- Holds a small circuit board at a fixed distance below an aluminium housing. There are two in each servo, so 6,000 a year.
- Datum: the board's upper face. The housing's face is 17.4 above it.
- The board is 0.8 thick, with a 1.8 hole for an M1.6 x 4 screw from below.
- The housing has a blind hole, 2.0 across and 3 deep, on the same axis. There is no access from its far side.
- A wall leaves 2.1 round the axis, and a sensor body 2.27.
- A soft pad pushes the board up with about 10 N. The board's upper face also lies against collars on the motor's pins, close to the pad. They take about 7 N, and the two posts share the other 3 N. Steering knocks shake the board.
- The board's screw is undone for repairs, and the part must not turn with it.

The distance of 17.4 is what matters, so the post is turned from sawn bar, with both shoulders true to the axis. 6061-T6 is light, and it expands with the housing that it sits in.

The body is 3.2 across. That leaves 0.5 to the nearest wall, and 0.8 of metal round the M1.6 thread.

The housing can't be reached from behind, so the upper end is a press-fit spigot, 2.02 across in a 2.0 hole. It is 2.6 long and stops 0.4 short of the hole's floor, so the shoulder always seats first. A 0.3 chamfer starts it straight. The fit must also resist the board screw's small torque.

After the board, 3.2 of the screw is left for the post. The thread is 4 deep, and the drill goes to 5.2 to give the tap room.

The model, in FreeCAD:

```python
"""Board post. The board lies against z = 0."""

import math
import FreeCAD as App
import Part
from FreeCAD import Vector

EDGE_CHAMFER = 0.3
M1_6 = (1.6, 0.35, 1.8)
DRILL_POINT = 140
DECK_UNDER = 23.9
BAY_Z = 20
PRESS = 0.02
MOTOR_L = 20
PIN_COLLAR = (1.5, 1.3)
BOARD_T = 0.8
BOARD_Z = DECK_UNDER - MOTOR_L - PIN_COLLAR[1] - BOARD_T
POST_D = 3.2
POST_THREAD = 4
POST_DRILL = 5.2
SPIGOT_D = 2
SPIGOT_L = 2.6
POST_L = BAY_Z - BOARD_Z - BOARD_T


def edges_at(part, z):
    return [e for e in part.Edges if all(abs(v.Z - z) < 1e-3 for v in e.Vertexes)]


def bore(part, d, low, high):
    return part.cut(Part.makeCylinder(d / 2, high - low, Vector(0, 0, low)))


post = Part.makeCylinder(POST_D / 2, POST_L)
post = post.fuse(Part.makeCylinder((SPIGOT_D + PRESS) / 2, POST_L + SPIGOT_L)).removeSplitter()
post = post.makeChamfer(EDGE_CHAMFER, edges_at(post, POST_L + SPIGOT_L))
core = M1_6[0] - M1_6[1]
post = bore(post, M1_6[0], 0, POST_THREAD)
post = bore(post, core, 0, POST_DRILL)
point = Part.makeCone(core / 2, 0, core / 2 / math.tan(math.radians(DRILL_POINT / 2)), Vector(0, 0, POST_DRILL))
post = post.cut(point).removeSplitter()

result = post
Part.show(result)
```
